- Rim and centre of a truck's drive wheel, between a shaft flange and a tyre.
- Datum: the wheel's middle plane; "inward" is toward the gearbox.
- Tyre: 230 mm outside, 75 mm wide, 15 mm thick, cured on and centred on the middle plane.
- Shaft flange: 86 mm across, its face 25 mm outward of the middle plane, with five M10 threads on a 64 mm circle and a 29.95 mm spigot 10 mm long.
- The gearbox reaches into the wheel: an 86 mm round boss comes to 10 mm outward of the middle plane. The gearbox's flat back stands 40 mm inward.
- Loads: 7.6 kN on the tyre; 399 N m from the brake.
- The wheel must come off from outside with the truck jacked up.
- One a truck, 300 a year.

Because the gearbox's boss fills the wheel's middle, the hub becomes a cup. Its 12.5 mm disc lies on the outside, against the shaft's flange, and its rim reaches back over the boss. The rim is 75 wide and ends 2.5 mm short of the gearbox's flat back.

The rim's outside is 200 mm for the tyre. Its wall is 10 mm at the disc and thins to 7 mm at the open edge, where bending is least.

A 30 mm bore centres the hub on the spigot. Five 11 mm holes take M10 screws from outside. Tightened to 25 kN each, with a friction of 0.15, they hold 5 × 25 × 0.15 × 32 mm = 600 N m, against the brake's 399. The screws therefore aren't sheared.

I turn it from S355 in two chuckings and drill the holes in a jig. Zinc plating protects the bare steel.

The part in build123d (millimetres):

```python
"""Wheel hub."""

import math
from build123d import *

WHEEL_W = 75
RIM_D = 200
Z = (0, 0, 1)
CUT = Mode.SUBTRACT


def sin(degrees):
    return math.sin(math.radians(degrees))


def cos(degrees):
    return math.cos(math.radians(degrees))


def tan(degrees):
    return math.tan(math.radians(degrees))


def ring(d, count, start=0, centre=(0, 0)):
    return [(centre[0] + d / 2 * cos(start + 360 * k / count), centre[1] + d / 2 * sin(start + 360 * k / count)) for k in range(count)]


def outline(*corners):
    """A polygon; a corner's third number is its radius."""
    with BuildSketch(mode=Mode.PRIVATE) as s:
        with BuildLine():
            ends = []
            for before, corner, after in zip(corners[-1:] + corners[:-1], corners, corners[1:] + corners[:1]):
                p = Vector(corner[:2])
                if len(corner) > 2 and corner[2]:
                    a, b = (Vector(before[:2]) - p).normalized(), (Vector(after[:2]) - p).normalized()
                    r, half = corner[2], a.get_angle(b) / 2
                    ends.append((p + a * r / tan(half), p + b * r / tan(half)))
                    ThreePointArc(ends[-1][0], p + (a + b).normalized() * (r / sin(half) - r), ends[-1][1])
                else:
                    ends.append((p, p))
            for (_, a), (b, _) in zip(ends, ends[1:] + ends[:1]):
                if (a - b).length > 1e-5:
                    Line(a, b)
        make_face()
    return s.sketch


def discs(d, points=((0, 0),)):
    with BuildSketch(mode=Mode.PRIVATE) as s:
        with Locations(*points):
            Circle(d / 2)
    return s.sketch


def laid(way, level, sketch):
    return (Plane.YZ.offset(level) if way[0] else Plane.XZ.offset(-level) if way[1] else Plane.XY.offset(level)) * sketch


def slab(way, start, end, sketch, mode=Mode.ADD, taper=0):
    """Extrudes a sketch along x, y or z, from one level to another."""
    extrude(laid(way, start, sketch), abs(end - start), dir=Vector(way) * math.copysign(1, end - start), taper=taper, mode=mode)


def holes(way, start, end, d, points=((0, 0),)):
    slab(way, start, end, discs(d, points), CUT)


def turned(*rows, place=Location(), mode=Mode.ADD):
    """Revolves a profile of (diameter, z) about z; a third number is a chamfer."""
    points, corners = [Vector(row[0] / 2, row[1]) for row in rows], []
    for row, before, p, after in zip(rows, points[-1:] + points[:-1], points, points[1:] + points[:1]):
        corners += [p + (q - p).normalized() * row[2] for q in (before, after)] if len(row) > 2 else [p]
    revolve(place * (Plane.XZ * outline(*((p.X, p.Y) for p in corners))), Axis.Z.located(place), mode=mode)


w = WHEEL_W / 2
with BuildPart() as p:
    turned((30, -w, 0.5), (RIM_D, -w), (RIM_D, w), (RIM_D - 14, w), (RIM_D - 20, -25), (30, -25, 0.8))
    holes(Z, -w, -25, 11, ring(64, 5))

result = p.part
```
